An electric actuator raises a sweeper's broom. Its upper eye hangs on a pin between two upright supports, and this is one of them. Measure from the top of the steel deck and from the deck's rear edge.

- Pin: 10 mm across, 62.2 mm behind the edge and 67.6 mm above the deck.
- While lifting, the pin pulls down with 1500 N, shared by the pair.
- When the road lifts the broom, the pin must be free to rise 20 mm. The actuator is then run out by 42 mm.
- The pair's inner faces are 25 mm apart; the pin has 35.25 mm between head and nut.
- The actuator's tube, 33 mm across, comes up to 18 mm below the pin when the actuator is drawn in.
- A wall stands 101 mm behind the edge.
- Wet and dusty; 300 a year.

The pin hangs beyond the deck, so the post is a bracket that reaches out over the edge. I cut it flat from 4.76 mm S235 plate, which can be welded to the deck. Two plates and the gap come to 34.5 mm and fit the pin.

The foot is 56 mm long and its middle is 98 mm from the pin. Half the load gives 750 × 98 = 73,500 N mm there, or 30 MPa.

An upright slot, 10.2 mm wide, lets the pin rise 21 mm. When the actuator lifts, the pin rests on the slot's lower end, with 9 mm of metal under it. The actuator's tube is wider than the gap between the plates, so the underside stops 14 mm below the pin's centre and clears the tube by 4 mm. With the actuator run out, the tube ends 60 mm below the pin, and 20 mm of rise still leaves 26 mm.

CAD program (FreeCAD, mm):

```python
"""Lift post, drawn flat: x runs to the rear, y up and z through the plate.
The deck's top is at y = 418.26 and its rear edge at x = -686."""

import math
import FreeCAD as App
import Part
from FreeCAD import Vector

T5 = 4.76
RAIL_H = 63.5
PIN = 10
FLOAT = 20
RAIL_LOW = 350
DECK_NOTCH = (-686, 270)
SHORT_ACTUATOR = 160
CRADLE_PIVOT = (-740, 260)
CRADLE_LIFT = 13
CRADLE_PIN = (128, 38)


def polar(r, degrees, about=(0, 0)):
    return about[0] + r * math.cos(math.radians(degrees)), about[1] + r * math.sin(math.radians(degrees))


def outline(*corners):
    """A polygon's face; a third number in a corner is its radius."""
    points = [Vector(c[0], c[1], 0) for c in corners]
    starts, ends, arcs = [], [], []
    for i, p in enumerate(points):
        radius = corners[i][2] if len(corners[i]) > 2 else 0
        if not radius:
            starts.append(p)
            ends.append(p)
            arcs.append(None)
            continue
        u = (points[i - 1] - p).normalize()
        v = (points[(i + 1) % len(points)] - p).normalize()
        half = u.getAngle(v) / 2
        start = p + u * (radius / math.tan(half))
        end = p + v * (radius / math.tan(half))
        middle = p + (u + v).normalize() * (radius / math.sin(half) - radius)
        starts.append(start)
        ends.append(end)
        arcs.append(Part.Arc(start, middle, end).toShape())
    edges = []
    for i in range(len(points)):
        if arcs[i]:
            edges.append(arcs[i])
        edges.append(Part.LineSegment(ends[i], starts[(i + 1) % len(points)]).toShape())
    return Part.Face(Part.Wire(edges))


def slot(width, t, a, b):
    """A slot through a plate t thick, from one centre to another."""
    a, b = Vector(a[0], a[1], 0), Vector(b[0], b[1], 0)
    way = (b - a).normalize() * (width / 2)
    side = Vector(-way.y, way.x, 0)
    wire = Part.Wire([
        Part.LineSegment(a - side, b - side).toShape(),
        Part.Arc(b - side, b + way, b + side).toShape(),
        Part.LineSegment(b + side, a + side).toShape(),
        Part.Arc(a + side, a - way, a - side).toShape(),
    ])
    return Part.Face(wire).extrude(Vector(0, 0, t))


def float_slot(t, pin, degrees):
    """The pin lies at one end of it and can travel FLOAT, with 1 mm to spare."""
    return slot(PIN + 0.2, t, polar(0.1, degrees, pin), polar(FLOAT + 1, degrees, pin))


def plate(t, *corners):
    return outline(*corners).extrude(Vector(0, 0, t))


def swung(point, degrees):
    """A point (x, z) turned anticlockwise as seen from the robot's left."""
    return polar(math.hypot(*point), degrees + math.degrees(math.atan2(point[1], point[0])))


def moved(point, by):
    return point[0] + by[0], point[1] + by[1]


RAIL_TOP = RAIL_LOW + RAIL_H
DECK_Z = RAIL_TOP + T5
LIFT_PIN = moved(swung(CRADLE_PIN, CRADLE_LIFT), CRADLE_PIVOT)
LIFT_ANCHOR = (LIFT_PIN[0], LIFT_PIN[1] + SHORT_ACTUATOR)
POST_FOOT = (DECK_NOTCH[0] - 64, DECK_NOTCH[0] - 8)


def make_lift_post():
    """Two of them hold the broom actuator's pin, which rides up their slots when the road lifts the broom."""
    (x, z), (x0, x1) = LIFT_ANCHOR, POST_FOOT
    post = plate(T5, (x0, DECK_Z), (x1, DECK_Z), (x1, z - 36, 12), (x - 30, z - 14, 20), (x + 16, z - 14, 8), (x + 16, z + FLOAT + 15, 14), (x - 60, z + FLOAT + 15, 30), (x0, z - 20, 30))
    return post.cut(float_slot(T5, LIFT_ANCHOR, 90))


result = make_lift_post()
Part.show(result)
```
